- Holds a felt pen in a child's drawing toy; a child of three frees the pen by moving this piece with a finger.
- Datum: pen axis at the chamber's floor; x is the sliding direction, away from the pen.
- Pen: 9 to 10 mm across, dropped in from above through a 10.7 mm mouth. Two fixed ribs behind it, 30° to each side of the sliding line, form a vee that touches a 9.5 mm barrel.
- Chamber: ABS, 10.1 mm high, 17.8 mm wide; screw bosses begin at x = 15. Its pen end is round, 8.9 mm in radius about the pen's axis. A rib under the spring, 1.2 mm wide and 2.95 mm high, stands on the floor from x = 10.3 to 20.3.
- A slot in the 1.6 mm roof, x = 7.7 to 11.7 and 12.4 mm wide, gives access.
- Spring: 5.5 mm across, along x, 5.8 mm above the floor, its far end at x = 21.3. It gives 3.3 N at 14.3 mm and gains 0.5 N per mm.
- Travel from a 9.5 mm pen: 1.2 mm back, 0.6 mm forward.
- It must not jam when pushed high up, and runs without grease.
- 50,000 a year.

A finger pushes well above the slide, so jamming is the main risk. Two tails reach past the pen on both sides and make the guide 18 mm long in a chamber only 10.1 mm high. Acetal slides dry on the ABS round it, and moulding gives the whole shape at once.

The pressing face is flat, 4.75 mm from the pen's axis. With 3.3 N on it and the vee's reaction, friction of 0.2 holds the pen with about 1.4 N, against 0.1 N of weight. A cone at the top edge leads the pen in, so it can push the jaw back by itself.

A half-round fin, 12 mm wide and 2.2 mm thick, stands 7 mm above the roof. In the 4 mm slot it leaves just the travel asked for.

The spring lies in a pocket open behind and below, so it can be loaded from underneath. The pocket's sides lean 4°, where the mould's halves shut on each other. Two more pockets bring most walls to between 1.1 and 1.8 mm. The wall behind the pressing face stays 2.1 mm thick and the tails' roots about 3 mm, so the surface may sink a little there.

The part in build123d (millimetres):

```python
"""Clamp jaw. Two tails reach past the marker, and lengthen the guide between floor and roof so that the fin can't cock it.
The pen's axis is the z axis; the chamber's floor lies at z = 52.6."""

import math
from build123d import *

draft = 0.7
slope = math.tan(math.radians(draft))
shut_lean = 4  # where a mould's core shuts on its cavity
shut_slope = math.tan(math.radians(shut_lean))
thin = 1.6
play = 0.2
right_z = 47
forearm_high = 5.6
pen_d = 9.5
pen_bore = 10.7
block_wide = 21
block_top = 64.3
block_z, block_roof = right_z + forearm_high, block_top - thin
fin_x, fin_thick, fin_wide, fin_high = 9.4, 2.2, 12, 7
jaw_overrun = 0.6
jaw_tail = -4.5
jaw_back = 7
jaw_long = 13.5
anvil_ramp = 1.4
jaw_spring_d = 5.5
jaw_spring_z = 58.4
BASE = (Align.CENTER, Align.CENTER, Align.MIN)
CUT = Mode.SUBTRACT


def level(z):
    return Plane.XY.offset(z)


def peg(root, tip, d, mode=Mode.ADD, taper=slope):
    """A boss or a cored hole, d across at its tip and wider toward its root by the draft."""
    run = Vector(tip) - Vector(root)
    with Locations(Plane(origin=root, z_dir=run)):
        if taper:
            Cone(d / 2 + run.length * taper, d / 2, run.length, align=BASE, mode=mode)
        else:
            Cylinder(d / 2, run.length, align=BASE, mode=mode)


def oblong(plane, size, corner=0, places=((0, 0),), turn=0):
    with BuildSketch(plane) as outline:
        with Locations(*places):
            RectangleRounded(*size, corner, rotation=turn) if corner else Rectangle(*size, rotation=turn)
    return outline.sketch


def spring_pocket():
    """Open behind; its sides lean, so that the mould shuts along them without rubbing."""
    high = jaw_spring_z + jaw_spring_d / 2 + 0.2 - block_z
    with BuildPart() as pocket:
        with BuildSketch(Plane.YZ.offset(jaw_back - 1)):
            with Locations((0, block_z)):
                Trapezoid(jaw_spring_d + 0.6 + 2 * (jaw_spring_z - block_z) * shut_slope, high, 90 - shut_lean, align=(Align.CENTER, Align.MIN))
        extrude(amount=12)
        extrude(oblong(level(block_z), (10, 10), 0, [(jaw_back + 5 - high * slope, 0)]), high, taper=draft, mode=Mode.INTERSECT)
    return pocket.part


top, half, face = block_roof - play, block_wide / 2 - thin - 0.3, pen_d / 2
with BuildPart() as fin:
    with BuildSketch(Plane.YZ.offset(fin_x)):
        with Locations((0, top)):
            Ellipse(fin_wide / 2, block_top + fin_high - top)
    extrude(amount=fin_thick, both=True)
    extrude(oblong(level(top), (fin_thick, 2 * fin_wide), 0, [(fin_x, 0)]), 12, taper=draft, mode=Mode.INTERSECT)
with BuildPart() as jaw:
    with BuildSketch(level(block_z)):
        fork = pen_bore / 2 + 0.1
        side = [(face, fork - 2), (face - 2, fork), (jaw_tail, fork), (jaw_tail, fork + 1.3), (jaw_overrun, half), (jaw_long, half)]
        Polygon(*side[::-1], *[(x, -y) for x, y in side], align=None)
    extrude(amount=top - block_z, taper=draft)
    peg((0, 0, top), (0, 0, top - anvil_ramp), pen_d - play, CUT, 0.6)  # leads a marker in
    add(spring_pocket(), mode=CUT)
    extrude(oblong(level(block_z), (jaw_long - face - 1.2, 2.6), 1, [((jaw_long + face) / 2 - 0.7, side * (half - 2.7)) for side in (-1, 1)]), top - block_z - thin, taper=draft, mode=CUT)
    add(fin.part)

result = jaw.part
```
